Each motor has two plug receptacles of the same outer shape. When no plug is fitted, dust and hose water must stay out, and the cover must not get lost. The joint under the receptacle's flange needs sealing too.

Measured from the surface on which the receptacle is mounted:
- Flange: 38 mm square, 2.8 thick, with four M3 screws at ±15.3 both ways. Allow 1.2 for a seal beneath it.
- Shell: round, 31 mm outside, 19 high above the flange. A plug goes over or into it when the cover is open.
- The opening under the flange is up to 32 mm across.
- The cover is opened and closed by hand, often with gloves.
- Machine oil and board dust; the metal beneath can reach 100 C.
- 6,000 pieces a year.

One rubber moulding can do three jobs: gasket, tether and lid. The gasket is trapped under the flange by the receptacle's own screws, so the lid cannot be lost. I choose NBR for oil; near 100 C it is close to its limit and needs an ageing test.

The gasket is 38 mm square and 1.5 thick, squeezed to 1.2, with a 31 mm opening and four 3.4 holes.

The lid's skirt is 30.2 mm inside, so it stretches by 0.8 over the shell, and it reaches 14 mm down. That grip closes the shell without a latch. The lid is 2 mm thick and has a shallow ring groove on top.

The strap is 10 wide and 1.2 thick, thin enough to fold aside. It is moulded already bent, in the closed position, so it doesn't pull the lid off. Opposite it, a tab reaches 27 mm from the centre for a gloved finger.

The model, in build123d:

```python
"""Dust cap. Lid, tether and the receptacle's gasket in one moulding; the gasket's underside lies on z = 0."""

import math
from build123d import *

SOCKET_W, SOCKET_T, SOCKET_HOLES, SOCKET_HOLE = 38, 2.8, 30.6, 3.4
SHELL_D, SHELL_H = 31, 19
BOOT_T, BOOT_SET = 1.5, 1.2  # as moulded and as squeezed
LID_D, LID_T, SKIRT_D, SKIRT_H = 38, 2, 34.5, 14
LID_GROOVE_D, LID_GROOVE_W, LID_GROOVE_DEEP = 29, 1, 0.4
TAB_W, TAB_REACH, STRAP_W, STRAP_T, STRAP_REACH = 10, 27, 10, 1.2, 26.5


def polar(radius, degrees):
    return radius * math.cos(math.radians(degrees)), radius * math.sin(math.radians(degrees))


def corners_of(pcd):
    return [polar(pcd / 2, 45 + 90 * k) for k in range(4)]


SOCKET_SCREWS = corners_of(SOCKET_HOLES * math.sqrt(2))


def rounded_path(corners, closed=False):
    """A wire through (point, radius) corners, each rounded by its radius."""
    stops = []
    for k, (point, radius) in enumerate(corners):
        if not radius:
            stops.append((point,))
            continue
        back, on = ((corners[j % len(corners)][0] - point).normalized() for j in (k - 1, k + 1))
        half = math.acos(back.dot(on)) / 2
        reach = radius / math.tan(half)
        stops.append((point + back * reach, point + (back + on).normalized() * (radius / math.sin(half) - radius), point + on * reach))
    edges = []
    for k, stop in enumerate(stops):
        if len(stop) == 3:
            edges.append(Edge.make_three_point_arc(*stop))
        if closed or k + 1 < len(stops):
            ahead = stops[(k + 1) % len(stops)][0]
            if (ahead - stop[-1]).length > 1e-6:
                edges.append(Edge.make_line(stop[-1], ahead))
    return Wire(edges)


def outline(corners, plane=Plane.XY):
    """A face from corners (x, y) or (x, y, radius)."""
    return Face(rounded_path([(plane.from_local_coords((c[0], c[1], 0)), c[2] if len(c) > 2 else 0) for c in corners], closed=True))


def half_section(corners):
    """A face from corners (r, z) or (r, z, radius), to be revolved about Z."""
    return outline(corners, Plane.XZ)


LID_UNDER = BOOT_SET + SOCKET_T + SHELL_H
SKIRT_BORE = SHELL_D - 0.8  # stretched over the shell

top, rim, groove = LID_UNDER + LID_T, SOCKET_W / 2, LID_GROOVE_D / 2
with BuildPart() as cap:
    with BuildSketch():
        RectangleRounded(SOCKET_W, SOCKET_W, 2.5)
        Circle(SHELL_D / 2, mode=Mode.SUBTRACT)
        with Locations(*SOCKET_SCREWS):
            Circle(SOCKET_HOLE / 2, mode=Mode.SUBTRACT)
    extrude(amount=BOOT_T)
    revolve(half_section([(0, LID_UNDER), (SKIRT_BORE / 2, LID_UNDER), (SKIRT_BORE / 2, LID_UNDER - SKIRT_H), (SKIRT_D / 2, LID_UNDER - SKIRT_H), (SKIRT_D / 2, LID_UNDER),
                          (LID_D / 2, LID_UNDER), (LID_D / 2, top), (groove + LID_GROOVE_W / 2, top), (groove + LID_GROOVE_W / 4, top - LID_GROOVE_DEEP),
                          (groove - LID_GROOVE_W / 4, top - LID_GROOVE_DEEP), (groove - LID_GROOVE_W / 2, top), (0, top)]), Axis.Z)
    with BuildSketch(Plane.XY.offset(top)):
        with Locations((TAB_W / 2 - TAB_REACH, 0)):
            Circle(TAB_W / 2)
            Rectangle(TAB_W / 2, TAB_W, align=(Align.MIN, Align.CENTER))
    extrude(amount=-BOOT_T)
    outer = [(rim - 2, 0), (STRAP_REACH, 0, 7), (STRAP_REACH, top, 9), (rim - 2, top)]
    inner = [(rim - 2, top - STRAP_T), (STRAP_REACH - STRAP_T, top - STRAP_T, 9 - STRAP_T), (STRAP_REACH - STRAP_T, STRAP_T, 7 - STRAP_T), (rim - 2, STRAP_T)]
    extrude(outline(outer + inner, Plane.XZ), STRAP_W / 2, both=True)

result = cap.part
```
